A video camera tilts between two tabs of a quadcopter's canopy, and this part holds the camera there. The datum is the tilt axis where it crosses the lens axis; sizes in mm.

- The tabs' inner faces are 13.9 apart. A 1.2 tapping screw comes through each on the tilt axis and reaches 2.6 past the face. Clamping friction must hold the angle.
- Camera: a barrel of 8.2 diameter runs from 7.9 ahead to 1.9 behind. A body 12.4 square follows, to 5.5 behind. It weighs 3.1 g, must not turn about its lens, and goes in without tools.
- At 47° up, the part's lower front edge should stop against two canopy ribs. They stand about 7.9 ahead of the axis and 1 below it, 4 to 6.5 either side of centre.
- Drops of 2 m onto hard floors.
- 10,000 a year.

Snapping the camera in and clamping the part between tabs both ask for a tough, slightly elastic plastic, so it is PA6, injection moulded along the lens axis. Two features do not draw that way. Each screw pilot needs a pin from its side. The barbs' square catch faces would lock 0.38 mm behind a core drawn to the rear, so slides from above and below must shape the gap ahead of them.

A bore centres the barrel. Its seat is 8.16 mm, a light squeeze on 8.2 mm, and it opens toward both ends. Two arms 6 mm wide run along the camera's sides with 0.03 mm of play, which stops it turning. Their barbs overlap the body's rear face by 0.35 mm. Each arm is 0.67 mm thick and 3.7 mm long to the catch, so the snap strains it by 1.5 x 0.67 x 0.35 / 3.7² = 2.6%, which PA6 takes.

Flat pads on both sides fill the 13.9 mm between the tabs and give the friction faces. The 1.0 mm screw pilots run through to the bore, and the screws end 0.25 mm short of the barrel.

The front reaches 0.9 mm further below the lens than above it, so its lower edge meets the ribs. Four pockets from behind save weight.

The part in CadQuery (millimetres):

```python
"""Camera cradle."""

import cadquery as cq

WALL = 0.95
TAB_IN = 6.95
PIVOT_PILOT = 1.0
LENS_D = 8.2
CAMERA_W = 12.4
CAMERA_FACE = 1.9
CAMERA_BACK = 5.5
CRADLE_FRONT, CRADLE_H, CRADLE_WALL, CRADLE_SEAT = -4.6, 11.4, 0.7, -1.2
HOOK_W, HOOK_IN, HOOK_CATCH, HOOK_END, BARB = 6.0, CAMERA_W / 2 + 0.03, CAMERA_BACK + 0.1, CAMERA_BACK + 1.3, 0.38
CRADLE_CHIN = 0.9  # deeper below the lens, so that its front edge stops the tilt on the canopy's two ribs
CORNERS = [(1, 1), (-1, 1), (-1, -1), (1, -1)]


def drafted(plane, sizes, height, lean):
    """A rectangle (x, y, width, depth) on a plane, run up or down by height; each side leans in by lean."""
    x, y, width, depth = sizes
    return (
        cq.Workplane(plane)
        .center(x, y)
        .rect(width, depth)
        .workplane(offset=height)
        .rect(width - 2 * lean, depth - 2 * lean)
        .loft(ruled=True)
    )


def across_view(y):
    """The plane square to the camera's view at y; it extrudes toward the rear."""
    return cq.Plane(origin=(0, y, 0), xDir=(-1, 0, 0), normal=(0, 1, 0))


def cradle_skin():
    """The cradle's outside, with a flat pad for each tab to clamp."""
    front, rear = (
        cq.Sketch().rect(2 * TAB_IN - less, CRADLE_H + CRADLE_CHIN - less).vertices().fillet(0.6)
        for less in (0.3, 0.1)
    )
    body = (
        cq.Workplane(across_view(CRADLE_FRONT))
        .center(0, -CRADLE_CHIN / 2)
        .placeSketch(front, rear.moved(cq.Location((0, 0, CAMERA_FACE - CRADLE_FRONT))))
        .loft(ruled=True)
    )
    pads = (
        cq.Workplane("YZ")
        .polyline([(-1.5, -1.5), (CAMERA_FACE, -1.7), (CAMERA_FACE, 1.7), (-1.5, 1.5)])
        .close()
        .extrude(TAB_IN, both=True)
        .edges("|X and <Y")
        .fillet(1.2)
    )
    return body.union(pads)


def cradle_room():
    """Open to the rear: the bore that centres the lens barrel, and four pockets round it."""
    r = LENS_D / 2
    room = (
        cq.Workplane("YZ")
        .polyline([
            (CRADLE_FRONT, 0),
            (CRADLE_FRONT, r + 0.06),
            (CRADLE_SEAT, r - 0.02),
            (CAMERA_FACE - 0.3, r - 0.02),
            (CAMERA_FACE, r + 0.2),
            (CAMERA_FACE, 0),
        ])
        .close()
        .revolve(360, (0, 0, 0), (1, 0, 0))
    )
    barrel = cq.Solid.makeCone(
        r + CRADLE_WALL + 0.07,
        r + CRADLE_WALL,
        CAMERA_FACE - CRADLE_FRONT,
        pnt=cq.Vector(0, CRADLE_FRONT, 0),
        dir=cq.Vector(0, 1, 0),
    )
    for sx, sz in CORNERS:
        more = CRADLE_CHIN * (sz < 0)
        pocket = drafted(
            across_view(CAMERA_FACE),
            (sx * 3.45, sz * 3.15 - more / 2, 4.7, 3.6 + more),
            CRADLE_FRONT + WALL - CAMERA_FACE,
            0.07,
        )
        room = room.union(pocket.cut(barrel))
    return room


def cradle_pilot():
    """The pivot screws' holes, through to the bore."""
    return cq.Workplane("YZ").circle(PIVOT_PILOT / 2).extrude(TAB_IN, both=True)


def cradle_hook():
    """The left of two arms that keep the camera from turning and snap behind its body."""
    out = TAB_IN - 0.05
    return (
        cq.Workplane("XY")
        .polyline([
            (HOOK_IN, CAMERA_FACE),
            (out, CAMERA_FACE),
            (out - 0.06, HOOK_END),
            (HOOK_IN + 0.1, HOOK_END),
            (HOOK_IN - BARB, HOOK_CATCH + 0.25),
            (HOOK_IN - BARB, HOOK_CATCH),
            (HOOK_IN, HOOK_CATCH),
        ])
        .close()
        .extrude(HOOK_W / 2, both=True)
        .intersect(drafted(across_view(CAMERA_FACE), (0, 0, 3 * TAB_IN, HOOK_W), HOOK_END - CAMERA_FACE, 0.06))
    )


hook = cradle_hook()
result = (
    cradle_skin()
    .cut(cradle_room())
    .cut(cradle_pilot())
    .union(hook)
    .union(hook.mirror("YZ"))
)
```
